A lift motor's drive unit hangs in this nacelle under a drone's front wing, to starboard. The nacelle joins the inner and outer wing panels and fairs the drive.

Datum: motor axis at the motor's upper face; aft and up are positive. The drive's frame is 42 mm wide and reaches from −15 to 112 mm. It is held by vertical M3 screws, 7.6 mm each side of centre: two at 32 mm aft, against faces 10 mm up, and two at 106 mm, against faces 2 mm down. A 12 mm spar crosses at 123 mm aft, 7.5 mm up.

The panels end 33 mm each side, with chords of 124.9 mm inboard and 117.6 mm outboard, leading edges 86 and 88 mm aft and 7 mm up. Their four-digit section is 13.5% thick, with 2% camber at mid-chord and a 1 mm trailing edge, and is set 2.5° nose up. Their cable spigots, 24 × 10.8 and 20 × 8.4 mm, stand in 5 mm at about 150 mm aft, 7 mm up.

A removable belly starts below a line from 6.5 mm down at −60 to 12 mm down at 136. Thrust peaks at 36 N. Build rate: 40 yearly.

Thrust acts 123 mm ahead of the spar, so the shell must take 36 × 0.123 = 4.4 N m as well as the lift. About the rear screws, the front pair presses up with 36 × 106/74 = 52 N.

I make pod and wing stub as one PA12 print, on its side, then paint it. That avoids a glued joint between them. The pod is 226 mm long and 56 mm wide, with a 0.85 mm skin.

Each screw gets an 8 mm boss with a 4 mm hole for a heat-set insert. A 1.8 mm bulkhead crosses the roof at each pair and spreads its force into the skin.

Between the stubs the wing's underside is open for 42.6 mm, so the drive enters from below with 0.3 mm a side. Each stub is a closed-section box with 1.8 mm end ribs, bored 12.2 mm for the spar. Pockets for the cable spigots leave 0.15 mm for glue.

The model, in FreeCAD:

```python
"""Starboard front nacelle, in the drone's axes: x to port from the centre line, y aft from the nose, z up from the feet.

The brief's datum, the motor's axis at its upper face, lies at (-416, 64, 178).
"""

import math
import FreeCAD as App
import Part
from FreeCAD import Vector

# half width, top and bottom of the body at each y
FRONT_POD = ((12, 0, 178, 178), (20, 14, 190, 167), (37, 22, 198, 161), (64, 27, 202, 158), (120, 28, 203, 157),
             (170, 27, 201, 158), (203, 24, 198, 163), (226, 16, 191, 170), (238, 0, 181, 181))
POD_FULL, POD_WAIST, POD_X = (2.4, 3), 0.45, 416
LEAD, SWEEP, CHORD, TAPER = 137, 0.033, 167, -0.11  # front wing
HEIGHT, RISE, INCIDENCE, SKIN = 185, 0, 2.5, 0.85
THICKNESS, CAMBER, TRAILING_EDGE = 0.135, 0.02, 1.0  # section
POD_WALL = 0.85
BOND, PLAY = 0.15, 0.3  # a side, between printed pieces: the glue line, and the gap of those that come apart
SPAR_SHARE = 0.3
WAY_SHARE = 0.52
SPAR_D = 12
TUBE_PLAY = 0.1
RIB = 1.8
POD_STUB = 33
WAY = (22, 8.8)
OUTER_WAY = (18, 6.4)
INSERT_D, INSERT_LENGTH = 4, 5.7  # M3 heat-set insert
FRONT_MOTOR = Vector(POD_X, 64, 178)
RIB_INSIDE, RIB_SHEET, SPACER_BAR = 19.5, 1.5, 6
BAY = RIB_INSIDE + RIB_SHEET + PLAY
HANGER_X, HANGER_D, BULKHEAD_Z = 7.6, 8, 14  # the drive hangs by its spacers from bulkheads in the nacelle's roof
FRONT_SPACERS = ((32, 7), (106, -5))
FRONT_PARTING = ((-60, -6.5), (136, -12))


def bar(start, end, d):
    return Part.makeCylinder(d / 2, (end - start).Length, start, end - start)


def stadium(length, width, depth):
    """A bar with round edges: its length along x, from z = 0 to depth."""
    a, r = length / 2, width / 2
    c = a - r
    edges = [
        Part.Arc(Vector(c, -r, 0), Vector(a, 0, 0), Vector(c, r, 0)).toShape(),
        Part.LineSegment(Vector(c, r, 0), Vector(-c, r, 0)).toShape(),
        Part.Arc(Vector(-c, r, 0), Vector(-a, 0, 0), Vector(-c, -r, 0)).toShape(),
        Part.LineSegment(Vector(-c, -r, 0), Vector(c, -r, 0)).toShape(),
    ]
    return Part.Face(Part.Wire(edges)).extrude(Vector(0, 0, depth))


def fair_curve(knots, values):
    """The natural cubic spline through the values."""
    count, steps = len(knots), [b - a for a, b in zip(knots, knots[1:])]
    lean, load, bend = [0.0] * count, [0.0] * count, [0.0] * count
    for i in range(1, count - 1):
        pivot = 2 * (steps[i - 1] + steps[i]) - steps[i - 1] * lean[i - 1]
        kink = 6 * ((values[i + 1] - values[i]) / steps[i] - (values[i] - values[i - 1]) / steps[i - 1])
        lean[i], load[i] = steps[i] / pivot, (kink - steps[i - 1] * load[i - 1]) / pivot
    for i in range(count - 2, 0, -1):
        bend[i] = load[i] - lean[i] * bend[i + 1]

    def at(u):
        i = min(max(sum(knot <= u for knot in knots) - 1, 0), count - 2)
        b = (u - knots[i]) / steps[i]
        a = 1 - b
        return a * values[i] + b * values[i + 1] + ((a ** 3 - a) * bend[i] + (b ** 3 - b) * bend[i + 1]) * steps[i] ** 2 / 6
    return at


def pod_angle(y):
    """A measure along the body that crowds toward its round ends."""
    first, last = FRONT_POD[0][0], FRONT_POD[-1][0]
    return math.acos(min(max(1 - 2 * (y - first) / (last - first), -1), 1))


def pod_row(y, inset=0.0):
    """Half width, top, bottom and widest line at y, that far inside the skin."""
    knots, sizes = [pod_angle(row[0]) for row in FRONT_POD], []
    for column, way in ((1, -1), (2, -1), (3, 1)):
        curve = fair_curve(knots, [row[column] for row in FRONT_POD])
        slope = (curve(pod_angle(y + 0.05)) - curve(pod_angle(y - 0.05))) / 0.1
        sizes.append(curve(pod_angle(y)) + way * inset * math.hypot(1, slope))
    half, top, bottom = sizes
    return half, top, bottom, bottom + POD_WAIST * (top - bottom)


def pod_points(y, inset=0.0, count=24):
    half, top, bottom, waist = pod_row(y, inset)
    points = []
    for k in range(count):
        across, up = math.sin(2 * math.pi * k / count), -math.cos(2 * math.pi * k / count)
        power = POD_FULL[up < 0]
        reach = (abs(across) ** power + abs(up) ** power) ** (-1 / power)
        points.append(Vector(POD_X + half * reach * across, y, waist + (top - waist if up > 0 else waist - bottom) * reach * up))
    return points


def ring(points):
    curve = Part.BSplineCurve()
    curve.interpolate(Points=points, PeriodicFlag=True, Parameters=[float(k) for k in range(len(points) + 1)])
    return Part.Wire([curve.toShape()])


def pod_body(inset=0.0):
    """The body, or the room that far inside it."""
    first, last = FRONT_POD[0][0], FRONT_POD[-1][0]
    blunt = 2 * inset
    a, b = pod_angle(first + 0.04 + blunt), pod_angle(last - 0.04 - blunt)
    count = max(round((b - a) / 0.12), 3)
    stations = [first + (last - first) * (1 - math.cos(a + (b - a) * k / count)) / 2 for k in range(count + 1)]
    return Part.makeLoft([ring(pod_points(y, inset)) for y in stations], True, False, False, 8)


def foil(chord, thick, camber=0.0, inset=0.0, cut=1.0, edge=TRAILING_EDGE):
    """A four-digit section as (aft, up), from the upper trailing edge round the nose; cut ends it at that share of the chord."""
    def point(t):
        s = cut * t * t * (1.5 - 0.5 * t * t)
        half = 5 * thick * (0.2969 * math.sqrt(s) - 0.126 * s - 0.3516 * s ** 2 + 0.2843 * s ** 3 - 0.1036 * s ** 4) + edge * s / 2
        return Vector(chord * s, 4 * camber * chord * s * (1 - s) + math.copysign(half, t), 0)
    points = []
    for k in range(10, -11, -1):
        share = k / 10
        if abs(k) < 10:
            way = (point(share + 0.001) - point(share - 0.001)).normalize()
        else:
            way = (point(share) - point(share * 0.95)).normalize() * share
        points.append(point(share) + Vector(way.y, -way.x, 0) * inset)
    return [(p.x, p.y) for p in points]


def foil_wire(points):
    curve = Part.BSplineCurve()
    curve.interpolate(Points=points, Parameters=[float(k) for k in range(len(points))])
    return Part.Wire([curve.toShape(), Part.LineSegment(points[-1], points[0]).toShape()])


def wing_chord(x):
    return CHORD + TAPER * x


def wing_point(x, aft, up=0.0):
    tilt = math.radians(INCIDENCE)
    return Vector(x, LEAD + SWEEP * x + aft * math.cos(tilt) + up * math.sin(tilt),
                  HEIGHT + RISE * x - aft * math.sin(tilt) + up * math.cos(tilt))


def mean_line(x, share):
    """The point midway between the skins at that share of the chord."""
    chord = wing_chord(x)
    return wing_point(x, share * chord, 4 * CAMBER * chord * share * (1 - share))


def wing_points(x, inset=0.0, cut=1.0):
    chord = wing_chord(x)
    return [wing_point(x, *p) for p in foil(chord, THICKNESS * chord, CAMBER, inset, cut)]


def wing_body(start, end, inset=0.0, cut=1.0):
    return Part.makeLoft([foil_wire(wing_points(x, inset, cut)) for x in (start, end)], True, True)


def spar_point(x):
    through = mean_line(POD_X, SPAR_SHARE)
    return through + Vector(1, SWEEP + SPAR_SHARE * TAPER, RISE) * (x - through.x)


def spar_way():
    return (spar_point(100) - spar_point(0)).normalize()


def chord_spot(x, share):
    """On the mean line: z outboard along the spar, x aft, y up."""
    way, aft = spar_way(), wing_point(x, 1) - wing_point(x, 0)
    aft = (aft - way * aft.dot(way)).normalize()
    return App.Placement(mean_line(x, share), App.Rotation(aft, way.cross(aft), way, "ZXY"))


def spar_hole(start, end, d):
    return bar(spar_point(start), spar_point(end), d - TUBE_PLAY + 2 * BOND)


def cable_way(x, start, end, grow=0.0, size=WAY):
    """A slot through the rib at x, from start to end along the spar."""
    slot = stadium(size[0] + 2 * grow, size[1] + 2 * grow, end - start)
    place = chord_spot(x, WAY_SHARE) * App.Placement(Vector(0, 0, start), App.Rotation())
    return slot.transformed(place.toMatrix())


SPIGOT_WALL = 1


def hanger_spots():
    """On the upper faces of the spacers, where the drive is screwed to its nacelle."""
    return [FRONT_MOTOR + Vector(x, y, z + SPACER_BAR / 2) for y, z in FRONT_SPACERS for x in (HANGER_X, -HANGER_X)]


def under_parting(grow=0.0):
    """The belly of a nacelle, which comes off as its cover."""
    (y0, z0), (y1, z1) = FRONT_PARTING
    corners = ((y0 - grow, z0), (y0 - grow, -50), (y1 + grow, -50), (y1 + grow, z1))
    points = [FRONT_MOTOR + Vector(-30, y, z) for y, z in corners]
    return Part.Face(Part.makePolygon(points + points[:1])).extrude(Vector(60, 0, 0))


def bulkhead(y):
    return Part.makeBox(60, RIB, 40 - BULKHEAD_Z, FRONT_MOTOR + Vector(-30, y - RIB / 2, BULKHEAD_Z))


def nacelle():
    """A nacelle with its own short length of wing; the joints beside it are filled and painted."""
    hangers = hanger_spots()
    stubs = [sorted((POD_X + way * BAY, POD_X + way * POD_STUB)) for way in (1, -1)]
    bosses = [Part.makeCylinder(HANGER_D / 2, 35, at) for at in hangers]
    kept = [wing_body(a, b, 0.3, 0.88) for a, b in stubs]
    room = pod_body(0.5)

    shell = pod_body().fuse(wing_body(POD_X - POD_STUB, POD_X + POD_STUB))
    shell = shell.cut(pod_body(POD_WALL).cut(kept))
    shell = shell.cut(wing_body(POD_X - BAY, POD_X + BAY, SKIN, 0.92))
    shell = shell.fuse([bulkhead(y).common(room) for y, _ in FRONT_SPACERS])
    shell = shell.fuse([boss.common(room) for boss in bosses])
    shell = shell.cut([Part.makeCylinder(INSERT_D / 2, INSERT_LENGTH + 1, at) for at in hangers])
    shell = shell.cut([wing_body(a + RIB, b - RIB, 1.15, 0.85) for a, b in stubs])
    shell = shell.cut([spar_hole(POD_X - POD_STUB - 2, POD_X + POD_STUB + 2, SPAR_D),
                       *(cable_way(POD_X + way * POD_STUB, *sorted((way * 2, -way * 14)), SPIGOT_WALL + BOND, size)
                         for way, size in ((1, OUTER_WAY), (-1, WAY)))])
    shell = shell.cut(under_parting(PLAY))
    return shell.removeSplitter()


part = nacelle()

result = part.mirror(Vector(0, 0, 0), Vector(1, 0, 0))
Part.show(result)
```
